Live metal in an outdoor 2400 V resistor cabinet has to stand clear of an earthed deck, on insulators of which 1200 are needed a year. Each end of the insulator takes a steel insert, 24 mm in diameter and 28 mm long with an M8 thread, cemented in flush and on centre, and a 1 mm mica pad lies between each end and the metal. Bolt ends hang up to 10 mm below the live metal and must still have 90 mm of air to the deck; creepage must be 120 mm or more in damp and dust. The insulator bears 125 N, downward or sideways at its top, beside elements that run some 300 K above the air.

Heat, damp and steady voltage point to glazed porcelain. It is turned leather-hard and fired, and both ends are then ground flat.

The height follows from the air gap: 100 mm plus two pads, less 10 mm of bolt, leaves 92 mm. Five round-edged ribs, 72 mm across on a 50 mm core, stretch the surface path to about 175 mm.

Threads in porcelain would chip, so each end has a socket for the insert, 30 mm wide and 30 mm deep. That leaves 3 mm of cement round the insert and 2 mm under it. A groove in the socket wall keys the cement. It lies at the height of the first rib, where the wall is thickest. Between the sockets, 40 mm of solid porcelain remains.

A sideways 125 N at 100 mm gives 1.5 MPa in the ring round the lower socket, at its chamfered end, which is very little for porcelain.

CAD program (CadQuery, mm):

```python
"""Standoff."""

import cadquery as cq

CERAMIC_CHAMFER = 1.5
POST_L, POST_CORE, POST_RIB, SOCKET_D, SOCKET_L = 100, 50, 72, 30, 30
POST_RIB_T, POST_RIB_FIRST, POST_RIB_PITCH, SOCKET_KEY = 9, 14, 18, 2


def ribbed(core_d, rib_d, length, rib_t, ribs):
    """An insulator body with round-edged ribs at the heights `ribs`."""
    root = rib_t / 3
    section = cq.Workplane("XZ").lineTo(core_d / 2, 0)
    for z in ribs:
        section = (
            section.lineTo(core_d / 2, z - rib_t / 2 - root)
            .tangentArcPoint((root, root))
            .lineTo(rib_d / 2 - rib_t / 2, z - rib_t / 2)
            .tangentArcPoint((0, rib_t))
            .lineTo(core_d / 2 + root, z + rib_t / 2)
            .tangentArcPoint((-root, root))
        )
    return (
        section.lineTo(core_d / 2, length)
        .lineTo(0, length)
        .close()
        .revolve(360, (0, 0, 0), (0, 1, 0))
    )


def socket():
    """A standoff's socket, sanded before firing, with a groove that keys the cement."""
    key = cq.Solid.makeTorus(SOCKET_D / 2 - 1, SOCKET_KEY + 1, cq.Vector(0, 0, -POST_RIB_FIRST))
    return (
        cq.Workplane("XY")
        .circle(SOCKET_D / 2)
        .extrude(-SOCKET_L)
        .union(cq.Workplane(obj=key))
    )


post = (
    ribbed(POST_CORE, POST_RIB, POST_L, POST_RIB_T, range(POST_RIB_FIRST, POST_L, POST_RIB_PITCH))
    .faces("<Z or >Z")
    .edges()
    .chamfer(CERAMIC_CHAMFER)
    .cut(socket().rotate((0, 0, 0), (1, 0, 0), 180))
    .cut(socket().translate((0, 0, POST_L)))
)

result = post
```
